In a robot's wrist, a worm wheel tilts the hand through this shaft, and the hand's wires run down its middle. Stations along the axis are from the wheel's centre.
- Wheel: bore 25.05 mm, hub ±9, keyway for a 6 × 6 × 16 square-ended key.
- Bearings 25 × 42 × 9 at −18 to −9 and 9 to 18. Lip seal for 30 mm at 18–23; the gearbox ends at 23.
- Magnet ring for the angle sensor: bore 25.05, at −25 to −21.
- Hand: face at 31, bore 22 mm and 8 mm deep, four 5.5 mm holes on a 42 mm circle at 45°.
- Wire bundle about 5 mm thick, which twists through 180°.
- Torque 30 N·m, 40 N·m at peak. No end float in the bearings.
- One per robot, 40 robots a year.

I turn the shaft from 7075-T6, which is light at the end of a long arm and strong enough for a key seat and threads. The seat is milled and the flange tapped afterwards.

The 14 mm bore gives the 5 mm wire bundle room to twist. Torsion is 40,000 × 12.5 / 34,600 = 14 MPa before allowing for the key seat, under which 2 mm of wall remains. One key is enough: 3,200 N on 16 × 3.5 mm is 57 MPa.

The 25.01 mm journal is a light press in both bearings, and the wheel and magnet ring slide over it. A 30 mm shoulder stops the outer bearing and carries the seal. Bare 7075 is too soft to run under a lip, so the shoulder is hard anodised and polished to 30 mm. The inner bearing's ring is pressed up against the wheel's hub, which takes out the end float; the circlip behind it, at −18, is only a backstop, as its groove is 0.1 mm wider than the circlip.

The flange is 54 mm across and 7 mm thick, 1 mm clear of the gearbox, with M5 threads right through. A 21.95 mm pilot, 3 mm long, centres the hand.

CAD program (CadQuery, mm):

```python
"""Wrist shaft."""

import cadquery as cq

SLIP = 0.05  # comes off every pilot that slides into a bore
JOURNAL = 0.01

bearing = (25, 42, 9)
seal = (30, 38, 5)
key = (6, 6, 16, 3.5)
bore = 14
hub = 9
flange = (54, 7)
bolts = (42, 4, 5)

seat = hub + bearing[2]
back = -seat - 3
cover = seat + seal[2]
output = cover + 1 + flange[1]
pilot = bore + 8

d = bearing[0] + JOURNAL
groove = (23.9, 1.2)  # DIN 471: groove diameter and thickness

journal = (
    cq.Workplane("XY", origin=(0, 0, back - 4))
    .circle(d / 2)
    .extrude(seat - back + 4)
    .edges("<Z")
    .chamfer(0.5)
)
seal_land = (
    cq.Workplane("XY", origin=(0, 0, seat))
    .circle(seal[0] / 2)
    .extrude(cover + 1 - seat)
    .edges("<Z")
    .chamfer(0.5)
)
output_flange = (
    cq.Workplane("XY", origin=(0, 0, cover + 1))
    .circle(flange[0] / 2)
    .extrude(flange[1])
    .edges("%CIRCLE")
    .chamfer(0.5)
)
spigot = (
    cq.Workplane("XY", origin=(0, 0, output))
    .circle((pilot - SLIP) / 2)
    .extrude(3)
    .edges(">Z")
    .chamfer(0.5)
)
shaft = journal.union(seal_land).union(output_flange).union(spigot)

# The bore, chamfered at both ends
shaft = (
    shaft.faces(">Z")
    .workplane(origin=(0, 0, 0))
    .hole(bore)
    .edges(cq.selectors.RadiusNthSelector(0))
    .chamfer(1)
)

# DIN 471 groove
shaft = shaft.cut(
    cq.Workplane("XY", origin=(0, 0, -seat - groove[1] - 0.1))
    .circle(d / 2 + 1)
    .circle(groove[0] / 2)
    .extrude(groove[1] + 0.1)
)

# Output bolts
shaft = (
    shaft.copyWorkplane(cq.Workplane("XY", origin=(0, 0, output)))
    .polarArray(bolts[0] / 2, 180 / bolts[1], 360, bolts[1])
    .hole(bolts[2], flange[1])
)

# The slot for a DIN 6885 key, from the +X side; a key with square ends needs it longer
shaft = shaft.cut(
    cq.Workplane("YZ", origin=(bearing[0] / 2 - key[3], 0, 0))
    .slot2D(key[2] + key[0], key[0], 90)
    .extrude(key[1])
)

result = shaft
```
